- Two of these hold a rod-shaped electromagnet on a satellite's circuit board.
- The rod is 5 mm in diameter and 60 mm long. Its winding, 11 mm across, covers the middle 46 mm, which leaves 7 mm bare at each end.
- The rod's axis lies 8 mm above the board.
- The board is 1.6 mm thick and has a 2.2 mm hole under each bare end, 7 mm from the board's edge.
- Rod and winding weigh 29 g together and are shaken at 42 g.
- The holder must not draw the magnet's field to itself.
- Four a year.

Aluminium doesn't carry the field, and 6061 mills cleanly. The shape is one outline with a hole through it, so it is milled as such, 5 mm thick. That leaves 1 mm on either side within the 7 mm of bare rod.

The bore is 5.1 mm: 0.05 mm all round for adhesive. The block is 9 mm wide and 12.5 mm high, which puts 1.95 mm of metal beside and above the bore. The upper edges have 2 mm chamfers and still keep 2.4 mm to the bore.

One M2 thread comes up from below and opens into the bore. A 6 mm screw through the board reaches 4.4 mm, about 1 mm short of the rod, so it can't push the rod off its seat. At 42 g each holder bears about 6 N.

CAD program (CadQuery, mm):

```python
"""Coil saddle."""

import cadquery as cq

CORE_Z = 8
SADDLE = (5, 9, 12.5)
SADDLE_BORE = 5.1

saddle = (
    cq.Workplane("XY")
    .box(*SADDLE, centered=(True, True, False))
    .edges("|X and >Z")
    .chamfer(2)
    .faces(">X")
    .workplane(origin=(0, 0, CORE_Z))
    .hole(SADDLE_BORE)
    .faces("<Z")
    .workplane(origin=(0, 0, 0))
    .hole(2, CORE_Z)
)

result = saddle
```
